This gear takes the motor's drive to the hollow centre shaft of a robot's slewing gearbox. 300 are needed a year. Heights are from the shaft's flange face, on which the gear sits.
- Shaft: 126 mm spigot, 30 mm high, above a flange 180 mm across. Cables pass through the shaft.
- Mating pinion: module 2.5, 28 teeth, 20° pressure angle, 150 mm away, with teeth from 2 mm below the flange face to 28 mm above.
- Housing: 242 mm across, with a fixed ceiling and a bearing at 30 mm.
- Torque 240 N m at peak, in both directions, at up to 1,020 rpm.
- It runs in grease. Backlash must be small, but the teeth may never bind.

A centre distance of 150 mm and a 28-tooth pinion leave 92 teeth. The tips are then 235 mm across and clear the housing by 3.5 mm a side.

The face is 26 mm wide, inside the pinion's 30, so axial error costs no contact. At peak the tooth force is 240 / 0.115 = 2.1 kN, or about 73 MPa in the root (2,090 / (26 × 2.5 × 0.44)). Steady reversing contact is harder on the flanks, so the gear is hobbed from 16MnCr5 and case-hardened. Each tooth is cut 0.12 mm thin for backlash and growth in the quench.

The 126 mm bore centres on the spigot. Six M8 screws on a 160 mm circle carry the torque by friction, at 3.3 kN of clamp each (240 / (6 × 0.08 × 0.15)). Their heads lie in 9 mm counterbores; standing on the face, they would hit the ceiling.

CAD program (build123d, mm):

```python
"""J1 wheel."""

import math
from dataclasses import dataclass, replace
from build123d import *

PITCH = {3: 0.5, 4: 0.7, 5: 0.8, 6: 1, 8: 1.25, 10: 1.5, 12: 1.75, 16: 2, 20: 2.5, 24: 3}  # ISO 261
CLEARANCE = {3: 3.4, 4: 4.5, 5: 5.5, 6: 6.6, 8: 9, 10: 11, 12: 13.5, 16: 17.5, 20: 22}  # ISO 273
COUNTERBORE = {5: 10, 6: 11, 8: 15, 10: 18, 12: 20, 16: 26}  # DIN 974
PLUGS = {10: (1, 8), 12: (1.5, 10), 16: (1.5, 10), 20: (1.5, 10)}  # DIN 906: pitch, length
CENTRE = ((0, 0),)
LEAD_IN = 0.5
EDGE_BREAK = 0.5  # on cut edges that a hand can meet
SPUR_THINNING = 0.12


def sign(side):
    return 1 if side[0] == "+" else -1


def polar(radius, angle, centre=(0, 0)):
    return centre[0] + radius * math.cos(math.radians(angle)), centre[1] + radius * math.sin(math.radians(angle))


def circle(d, count, first=0, centre=(0, 0)):
    return tuple(polar(d / 2, first + 360 * k / count, centre) for k in range(count))


def oblong(u0, u1, v0, v1, r=0):
    return (u0, v0, r), (u1, v0, r), (u1, v1, r), (u0, v1, r)


def steps(start, *lands):
    """A stepped profile as (diameter, z) corners; each land is (diameter, the z where it ends)."""
    starts = [start, *(end for _, end in lands)]
    return tuple(corner for (d, end), begin in zip(lands, starts) for corner in ((d, begin), (d, end)))


@dataclass(frozen=True)
class Cut:
    """Machined features, entered from one side at a level: "drill", "tap", "ream", "bore" (with a boring head), "flat" (a counterbore),
    "sink" (a hole countersunk to `inner`), "seat" (a cored bore, its floor open inside `inner`), "face" (a ring, or an outline)
    or "mouth" (the edge of a bore, broken on the mill). A `broken` hole has its edge broken in the jig."""
    kind: str
    side: str
    level: float
    d: float = 0
    depth: float = 0
    points: tuple = CENTRE
    inner: float = 0
    outline: tuple = ()
    sharp: bool = False
    fine: bool = False
    broken: bool = False

    @property
    def pitch(self):
        return PLUGS[self.d][0] if self.fine else PITCH[self.d]

    @property
    def lead(self):
        return LEAD_IN * (self.d > 30 and self.depth > 2 and self.kind != "bore" and not self.sharp)

    def at(self, depth):
        return self.level - sign(self.side) * depth

    @property
    def drill(self):
        """Diameter and depth of the drilled hole."""
        return (self.d - self.pitch, self.depth + 2 * self.pitch) if self.kind == "tap" else (self.d, self.depth)


@dataclass(frozen=True)
class Screws:
    """Cap screws whose heads bear at a level, `sunk` below the face; `grip` is what they clamp."""
    size: int
    length: int
    side: str
    level: float
    grip: float
    points: tuple
    sunk: float = 0
    counterbore: float = 0

    def through(self, depth=None):
        hole = Cut("drill", self.side, self.level, CLEARANCE[self.size], (depth or self.grip) + 0.5, self.points)
        bore = Cut("flat", self.side, hole.at(-self.sunk), self.counterbore or COUNTERBORE[self.size], self.sunk, self.points) if self.sunk else None
        return (bore, hole) if bore else (hole,)

    def tapped(self):
        depth = math.ceil(self.length - self.grip + 1.5 * PITCH[self.size])
        return Cut("tap", self.side, self.level - sign(self.side) * self.grip, self.size, depth, self.points)


@dataclass(frozen=True)
class Turned:
    """A turned piece along z: its outside and its bore, as (diameter, z) corners with z rising."""
    outside: tuple
    inside: tuple = ()

    def corners(self):
        """The half section as (r, z), with a lead-in chamfer on each square outer edge."""
        bore = self.inside or ((0, self.outside[0][1]), (0, self.outside[-1][1]))
        loop = [Vector(d / 2, z) for d, z in (*self.outside, *bore[::-1])]
        out = []
        for a, b, c in zip([loop[-1], *loop], loop, [*loop[1:], loop[0]]):
            come, go = (b - a).normalized(), (c - b).normalized()
            edge = come.cross(go).Z > 0.99 and b.X > 0 and min((b - a).length, (c - b).length) > 2.2 * LEAD_IN
            out += [b - come * LEAD_IN, b + go * LEAD_IN] if edge else [b]
        return [(p.X, p.Y) for p in out]


@dataclass(frozen=True)
class Key:
    """A DIN 6885 key on the +x side of a shaft; `sunk` is its seat's depth, `middle` its place along the shaft."""
    width: float
    height: float
    length: float
    sunk: float
    shaft: float = 0
    middle: float = 0

    def on(self, shaft, middle=0):
        return replace(self, shaft=shaft, middle=middle)

    @property
    def floor(self):
        return self.shaft / 2 - self.sunk

    @property
    def roof(self):
        return self.floor + self.height + 0.3


@dataclass(frozen=True)
class Spur:
    """A spur gear along z: teeth over `face`, hubs as (diameter, z) before and behind them, and a key in its bore or holes for screws."""
    module: float
    teeth: int
    face: tuple
    bore: tuple
    key: Key = None
    before: tuple = ()
    behind: tuple = ()
    holes: tuple = ()

    @property
    def blank(self):
        lands = [(self.module * (self.teeth + 2), self.face[1]), *([self.behind] if self.behind else [])]
        if self.before:
            return Turned(steps(self.before[1], (self.before[0], self.face[0]), *lands), self.bore)
        return Turned(steps(self.face[0], *lands), self.bore)

    def distance(self, mate):
        return self.module * (self.teeth + mate.teeth) / 2

    def meshed(self, mate, angle, toward):
        """The mate's angle, when this gear stands at `angle` and the mate lies `toward`."""
        return toward + 180 + 180 / mate.teeth + (toward - angle) * self.teeth / mate.teeth


J1_WHEEL_SCREWS = Screws(8, 30, "+z", 17, 17, circle(160, 6), sunk=9)
J1_WHEEL = Spur(2.5, 92, (0, 26), steps(0, (126, 26)), holes=J1_WHEEL_SCREWS.through())


def spot(axis, at, level):
    u, v = at[:2]
    return Vector({"x": (level, u, v), "y": (u, level, v), "z": (u, v, level)}[axis[-1]])


def way(side):
    return spot(side, (0, 0), sign(side))


def frame(side, level=0, at=(0, 0), turn=0):
    """A plane whose z points to that side, and whose x lies at an angle across the axis."""
    return Plane(spot(side, at, level), spot(side, polar(1, turn), 0), way(side))


def outline(corners):
    with BuildSketch() as sketch:
        with BuildLine():
            Polyline([c[:2] for c in corners], close=True)
        make_face()
        for u, v, radius in (c for c in corners if len(c) > 2 and c[2]):
            fillet(sketch.vertices().sort_by_distance((u, v, 0))[0], radius)
    return sketch.sketch.face()


def slab(axis, corners, start, end, edge=0, taper=0, mode=Mode.ADD):
    """An outline extruded along an axis, with rounded edges or with draft."""
    plane = {"x": Plane.YZ.offset(start), "y": Plane.XZ.offset(-start), "z": Plane.XY.offset(start)}[axis]
    with BuildPart(mode=Mode.PRIVATE) as block:
        extrude(plane * outline(corners), abs(end - start), dir=spot(axis, (0, 0), math.copysign(1, end - start)), taper=taper)
        if edge:
            ends = block.faces().sort_by(Axis((0, 0, 0), way("+" + axis)))
            fillet(ends[0].edges() + ends[-1].edges(), edge)
    if mode != Mode.PRIVATE:
        add(block.part, mode=mode)
    return block.part


def spun(axis, corners, at=(0, 0), mode=Mode.ADD):
    """A half section of (radius, level) corners, revolved about an axis."""
    with BuildPart(mode=Mode.PRIVATE) as ring:
        revolve(Plane.XZ * outline(corners), Axis.Z)
    solid = frame("+" + axis, 0, at).location * ring.part
    if mode != Mode.PRIVATE:
        add(solid, mode=mode)
    return solid


def machine(*cuts):
    tools = []
    for cut in (c for c in cuts if c.kind != "face"):
        r, (drill, deep) = cut.d / 2, cut.drill
        if cut.kind in ("bore", "flat", "seat"):
            section = [(0, 0), *([(r + cut.lead, 0)] if cut.lead else []), (r, -cut.lead), (r, -cut.depth), (0, -cut.depth)]
        elif cut.kind == "mouth":
            section = [(0, 5), (r + EDGE_BREAK + 5, 5), (r, -EDGE_BREAK), (0, -EDGE_BREAK)]
        elif cut.kind == "sink":
            section = [(0, 0), (cut.inner / 2, 0), (r, r - cut.inner / 2), (r, -cut.depth), (0, -cut.depth)]
        else:
            core = [(drill / 2, -cut.depth), (drill / 2, -deep)] if cut.kind == "tap" else []
            mouth = [(0, 1), (r + EDGE_BREAK + 1, 1), (r, -EDGE_BREAK)] if cut.broken else [(0, 0), (r, 0)]
            section = [*mouth, (r, -cut.depth), *core, (0, -deep - drill / 2 * math.tan(math.radians(31)))]
        tool = spun("z", section, mode=Mode.PRIVATE)
        tools += [place(cut.side, cut.level, at) * tool for at in cut.points]
    if tools:
        add(tools, mode=Mode.SUBTRACT)


def keyway(key, start, end):
    slab("z", oblong(0, key.roof, -key.width / 2, key.width / 2), start, end, mode=Mode.SUBTRACT)


def place(side, level=0, at=(0, 0), turn=0):
    return frame(side, level, at, turn).location


def flank(module, teeth, backlash, angle=20, rises=(-1.25, 0, 1)):
    """Points (radius, half angle) up one involute flank, so many modules above the pitch circle."""
    pitch = module * teeth / 2
    base = pitch * math.cos(math.radians(angle))

    def rolled(r):
        pressure = math.acos(min(base / r, 1))
        return math.tan(pressure) - pressure

    half = (math.pi * module / 2 - backlash) / (2 * pitch) + rolled(pitch)
    return [(r, math.degrees(half - rolled(r))) for r in (pitch + rise * module for rise in rises)]


def cut_teeth(side, teeth, start, end, root):
    """The gaps between flanks that are arcs, and run on straight to the root."""
    step = 360 / teeth
    near, far = [polar(r, a) for r, a in side], [polar(r, step - a) for r, a in side]
    with BuildSketch(Plane.XY.offset(start)) as gaps:
        with BuildSketch(mode=Mode.PRIVATE) as gap:
            with BuildLine():
                ThreePointArc(*near)
                Polyline(near[-1], polar(side[-1][0] + 1, step / 2), far[-1])
                ThreePointArc(*far)
                Polyline(far[0], polar(root[0], step - root[1]), polar(*root), near[0])
            make_face()
        with PolarLocations(0, teeth):
            add(gap.sketch)
    extrude(gaps.sketch, end - start, dir=(0, 0, 1), mode=Mode.SUBTRACT)


def point(link, *at):
    return (link * Pos(*at)).position


def toward(link, *direction):
    return point(link, *direction) - link.position


gear = J1_WHEEL

root, *side = flank(gear.module, gear.teeth, SPUR_THINNING, rises=(-1.25, -0.7, 0.1, 1))
with BuildPart() as wheel:
    spun("z", gear.blank.corners())
    machine(*gear.holes)
    if gear.key:
        keyway(gear.key, gear.bore[0][1], gear.bore[-1][1])
    cut_teeth(side, gear.teeth, *gear.face, root)

result = wheel.part
```
